- The face on which a vacuum chuck holds 300 mm wafers, some only 0.1 mm thick. Air must pass through it everywhere, and no wafer may dip by more than 0.1 µm.
- It lies in a cup of dense carbon, flush with the rim. The cup can be as deep as the plate needs; 10.4 mm of carbon lies behind it.
- Cup opening, from the centre: radius 147.1, with four bays to radius 141.1 at 16°, 121°, 226° and 301°. Bay floors span 12°; their ends are R7.9, centred at radius 149; mouth corners are R5.1.
- Cup floor: ring grooves 3.2 wide, 18 apart, the outermost at radius 137; two channels of the same width cross at the centre and join them.
- Vacuum 40 to 80 kPa; 18 to 28 °C, lapped at 23 °C; bow from unequal growth at most 2.5 µm.
- Charge must drain through it.
- Yearly need: 60.

Pores of 5 to 15 µm give even a 0.1 mm wafer nothing to dip into, so the face needs no holes or grooves. Open-pore carbon, a graphite grade, also conducts charge.

Growth decides the grade. If it differs from the cup by 0.5 ppm/K, 5 K bows the face by 1.3 × 0.5 ppm/K × 5 K / 15.5 mm × 150²/2, or 2.4 µm. That is the most I allow, so the plate is bought to match.

At 5 mm thick, air can spread sideways over the 14.8 mm lands. The farthest point of the face, at the rim, is about 10 mm from a groove.

The plate is milled from a slice, to the cup's outline less 0.1 mm all round for epoxy. The epoxy must be a conductive one, or it would cut the plate off from the cup and charge could not drain. A 0.5 mm chamfer on the back edge leads it into the cup. The wafer side stays sharp, so the glue line there is only 0.1 mm wide. Its sawn skin is ground off after bonding.

CAD program (build123d, mm):

```python
"""Porous plate."""

from build123d import *

PAD_D = 300
LEAD_IN = 0.5
PORT_ANGLE = 301
NOTCH_DEPTH, NOTCH_END_R, NOTCH_ARC, NOTCH_CORNER = 6, 5, 12, 1  # room for the lifting fingers
NOTCH_ANGLES = [PORT_ANGLE + a for a in (-75, 0, 75, 180)]
RIM, POROUS_T, POROUS_CORNER = 3, 5, 5  # a dense rim closes the porous plate's side pores


def corners(sketch, radius):
    """The corners that lie on a circle of this radius, without its seam on the x axis."""
    return [v for v in sketch.vertices() if abs(Vector(v).length - radius) < 0.01 and abs(v.Y) > 1]


def pad_outline(inset=0, corner=NOTCH_CORNER):
    """The notched disc, or its parallel so far inside."""
    floor, end = PAD_D / 2 - NOTCH_DEPTH - inset, NOTCH_END_R + inset
    with BuildSketch() as outline:
        Circle(PAD_D / 2 - inset)
        for angle in NOTCH_ANGLES:
            a, b = angle - NOTCH_ARC / 2, angle + NOTCH_ARC / 2
            with BuildLine():
                CenterArc((0, 0), floor, a, NOTCH_ARC)
                CenterArc(polar(floor + end, b), end, b, 180)
                CenterArc((0, 0), floor + 2 * end, a, NOTCH_ARC)
                CenterArc(polar(floor + end, a), end, a + 180, 180)
            make_face(mode=Mode.SUBTRACT)
        fillet(corners(outline, PAD_D / 2 - inset), corner)
    return outline.sketch


with BuildPart() as plate:
    extrude(pad_outline(RIM, POROUS_CORNER), POROUS_T)
    chamfer(plate.edges().group_by(Axis.Z)[-1], LEAD_IN)

result = plate.part
```
